- Joins a pressure hose to a washing tip at the end of a drone's spray lance.
- Datum: the holder's rear end; distances run forward.
- Rear: a hose tail with a G1/8 thread, 7 mm long.
- Front: a washing tip with a G1/4 thread, 7 mm long, which must stand well clear of the cage so that it can be changed with a spanner.
- A two-part cage clamps it on 16 mm lands, from 1.5 to 4.5 and from 28 to 32. Between them a screw boss leaves room for 19.8 mm diameter. The cage's nose ends at 33, and its hood reaches forward to 42.5, 25 mm above the axis.
- 5 litres a minute at 20 bar, with 5 N of recoil; knocks of 50 N at the tip.
- Water with detergent.
- Yearly need: 600.

It is round but for two spanner flats and has a thread at each end, so it is turned from bar. 6061 keeps it light at the end of a long lance, and anodising suits it to wet work.

A single 8.8 mm drill runs through. That is the tapping size for G1/8, so the rear port needs no second drill, and the water moves at only 1.4 m/s. The front is opened to 11.8 mm for G1/4. Both ports are 10 mm deep, for threads of 7 mm.

Outside, two 16 mm necks fit the cage's lands. A 19 mm collar between them can't pass either land, so neither recoil nor a pull on the hose can draw the holder out. The rear neck leaves 3.1 mm of wall over the thread, where 20 bar causes about 4.3 MPa at the bore. The body is 95 mm long, which puts the tip's seat 62 mm beyond the cage's nose and 52 mm beyond its hood. The head there steps between 22 and 27 mm.

The 22 mm stretch of the head has two milled flats, 19 mm across and 12 mm long, from 65 to 77 mm. They take a second spanner when a tip is tightened or freed; without it, the round necks can turn in the cage and twist the hose. The flats start 22.5 mm beyond the hood, and leave 5.1 mm of wall over the bore.

CAD program (build123d, mm):

```python
"""Nozzle holder. Along z, with its rear end at z = -183 and its front toward -z. G1/8 for the hose tail behind, G1/4 for the washing tip in front."""

from build123d import *

G18 = 9.728
G14 = 13.157
HOLDER = [(7, -183), (8, -184), (8, -188.6), (9.5, -188.6), (9.5, -210.3), (8, -210.3), (8, -228), (12.5, -228), (13.5, -229), (13.5, -238), (11, -240), (11, -271), (12, -272), (12, -277), (11, -278)]  # radius, place
HOLDER_BORE = 8.8
TIP_DRILL = 11.8
PORT_L = 10
FLATS = 19  # across, for the spanner that holds against the tip's
FLATS_L = 12
FLATS_Z = -254  # their middle


def outline(points, radius=0, plane=Plane.XY):
    """A polygon with rounded corners."""
    area = sum(a[0] * b[1] - b[0] * a[1] for a, b in zip(points, [*points[1:], points[0]]))
    with BuildSketch(plane) as sketch:
        Polygon(*(points if area > 0 else points[::-1]), align=None)
        if radius:
            fillet(sketch.vertices(), radius)
    return sketch.sketch


def turned(points):
    """The half section of a round piece, as (radius, z)."""
    return outline(points, plane=Plane.XZ)


rear, front = HOLDER[0][1], HOLDER[-1][1]
bore = [(G14 / 2, front), (G14 / 2, front + PORT_L), (TIP_DRILL / 2, front + PORT_L), (TIP_DRILL / 2, front + PORT_L + 4), (HOLDER_BORE / 2, front + PORT_L + 4)]
bore += [(HOLDER_BORE / 2, rear - PORT_L), (G18 / 2, rear - PORT_L), (G18 / 2, rear)]
with BuildPart() as holder:
    revolve(turned(HOLDER + bore), Axis.Z)
    with Locations(*[(side * (FLATS / 2 + 5), 0, FLATS_Z) for side in (-1, 1)]):
        Box(10, 30, FLATS_L, mode=Mode.SUBTRACT)

result = holder.part
```
